A drive rod pushes and pulls a slide's end plate, but the rod and the slide's guide are never quite in line. This bush joins them so that the plate can shift sideways on the rod.

- The plate has a web 2.00 ±0.011 mm thick with a 6.9 mm hole. In front of the web is a recess, 9.5 mm in diameter and 6.5 mm deep.
- Behind the web lies the rod's flat end land, 9.5 mm in diameter, with an M4 thread.
- A low-head M4 screw, head 7 × 2.8 mm, comes from the front and must be fully tightened.
- Sideways freedom: 0.25 mm in every direction.
- Axial play: never zero, never above 0.05 mm.
- Force: 90 N either way.
- Quantity: 1,500 a year. Dry indoor use.

The screw has to clamp hard while the web stays free, so the bush carries the clamp force through a sleeve slightly longer than the web is thick.

The sleeve is 2.03 mm long, held to ±0.009 mm. With the web's ±0.011 mm the play lies between 0.01 and 0.05 mm. Sleeve and shoulder are turned in one chucking, because that length sets the play. Stainless 303 turns well and needs no plating that would alter it.

The sleeve's diameter is 6.4 mm, which leaves 0.25 mm all round in the hole. The flange is 9 mm across, so it has the same 0.25 mm in the recess. It pulls on a ring from 6.9 to 9 mm, 26 mm², so 90 N is 3.4 MPa. Flange and screw head together stand under 4 mm high in the 6.5 mm recess. The bore is 4.2 mm for the M4 screw. Its edge at the flange is countersunk to 5 mm, 0.4 mm deep at 45°, to clear the fillet under the screw's head. That fillet can be 4.7 mm across, 0.25 mm a side more than the bore, so it would ride on a sharp edge and keep the head from seating flat. The screw can also lie 0.1 mm off centre in the bore, which takes the fillet out to a 4.9 mm circle. The 7 mm head bears on the flange around the countersink.

The model, in CadQuery:

```python
"""Floating bush."""

import cadquery as cq

CLEAR = {1.6: 1.8, 2: 2.4, 3: 3.4, 4: 4.2, 5: 5.5}
ROD_SCREW_D = 4
EDGE = 0.3  # lead-in and broken edge
PLATE_T = 8.5
ROD_SINK = 6.5
FLOAT_AXIAL = 0.03
BUSH_D = 6.4
BUSH_FLANGE_D = 9
BUSH_FLANGE_T = 1
HEAD_SINK_D = 5  # clears the fillet under the screw's head, even with the screw off centre
BUSH_L = PLATE_T - ROD_SINK + FLOAT_AXIAL

bush = (
    cq.Workplane("XY")
    .circle(BUSH_D / 2)
    .extrude(BUSH_L)
    .faces("<Z")
    .edges()
    .chamfer(EDGE)
    .faces(">Z")
    .workplane()
    .circle(BUSH_FLANGE_D / 2)
    .extrude(BUSH_FLANGE_T)
    .faces(">Z")
    .workplane()
    .cskHole(CLEAR[ROD_SCREW_D], HEAD_SINK_D, 90)
)

result = bush
```
